I need one small gear for two places in a toy's drive: on the motor at 9,000 rpm, and at the foot of a slower shaft. Both shafts are 2 mm steel, knurled where the gear sits.

In each place it drives a PA6 crown gear of 24 teeth, module 0.5, at right angles, and the ratio must be 3 to 1. Measured from the crown gear's axis, its teeth lie between 5.55 and 7.1 mm. The crown's own 2 mm shaft runs through that axis, and a fixed bearing begins 8.15 mm out. The distance from your axis to the crown's pitch plane can follow your teeth.

When the toy is blocked, the slower shaft carries 9 N mm. A jam that stalls the motor gives about four times that, until a fuse opens. It is greased once, for life. 400,000 a year.

Three to one on 24 teeth fixes 8 teeth. At module 0.5 the pitch circle is only 4 mm, and a standard root would leave 0.4 mm round the bore. I shift the teeth outward by 0.3 module. The wall becomes 0.55 mm, the roots are less undercut, and the outside is 5.25 mm.

The gear is moulded in acetal, which runs well on PA6. It is 4 mm long and centred 6 mm from the crown's axis, so it covers the crown's teeth on both sides and ends 0.15 mm short of the bearing. The bore is 1.94 mm, pressed on the knurl, with a lead-in at both ends so that it can go on either way round.

At 9 N mm the tooth force is 4.5 N. Taken at the tip, on only the 1.55 mm that meshes, it bends the 0.7 mm root at about 39 MPa, against some 65 for acetal. The stalled case leans on the rest of the tooth's length and has to be tested.

CAD program (OpenSCAD, mm):

```openscad
// Pinion. On the motor and at the foot of the slower shaft. Its axis is z, and its middle, z = 0, lies 6 mm from the crown gear's axis.

$fn = 96;

GRIP = 0.06;  // interference of a press fit
PIN_D = 2.0;

MODULE = 0.5;
PINION_SHIFT = 0.3;
MOTOR_TEETH = 8;

ARC_STEPS = 12;
eps = 0.01;

function polar(radius, angle) = radius * [cos(angle), sin(angle)];

function turned(p, angle) = [p.x * cos(angle) - p.y * sin(angle), p.x * sin(angle) + p.y * cos(angle)];

// The points of an arc from a through m to b, less than half a turn.
function arc(a, m, b) =
    let (p = m - a, q = b - a,
         centre = a + [q.y * (p * p) - p.y * (q * q), p.x * (q * q) - q.x * (p * p)] / (2 * cross(p, q)),
         from = a - centre, to = b - centre,
         sweep = atan2(cross(from, to), from * to))
    [for (i = [0:ARC_STEPS]) centre + turned(from, sweep * i / ARC_STEPS)];

function involute(a) = tan(a) - a * PI / 180;

// The outline of an involute gear of 20 degrees, with a tooth on +x.
function teeth(count, size = MODULE, shift = 0) =
    let (pitch = size * count / 2, pressure = 20,
         base = pitch * cos(pressure),
         tip = pitch + size * (0.95 + shift),
         root = pitch - size * (1.25 - shift),
         half = function (r) ((PI / 2 + 2 * shift * tan(pressure) - 0.08) / count
             + involute(pressure) - involute(acos(min(base / r, 1)))) * 180 / PI,
         spot = function (r) polar(r, -half(r)),
         foot = max(base, root),
         flank = [if (root < base) spot(root), each arc(spot(foot), spot((foot + tip) / 2), spot(tip))],
         tooth = [each flank, for (i = [len(flank) - 1:-1:0]) [flank[i].x, -flank[i].y]])
    [for (k = [0:count - 1], p = tooth) turned(p, 360 * k / count)];

module pinion_teeth(z0, z1, count) {
    translate([0, 0, z0])
        linear_extrude(z1 - z0)
            polygon(teeth(count, MODULE, PINION_SHIFT));
}

// A bore with a 0.2 chamfer at both ends.
module centre_bore(d, z0, z1) {
    r = d / 2;
    rotate_extrude()
        polygon([
            [0, z0 - eps],
            [r + 0.2 + eps, z0 - eps],
            [r, z0 + 0.2],
            [r, z1 - 0.2],
            [r + 0.2 + eps, z1 + eps],
            [0, z1 + eps]
        ]);
}

difference() {
    pinion_teeth(-2, 2, MOTOR_TEETH);
    centre_bore(PIN_D - GRIP, -2, 2);
}
```
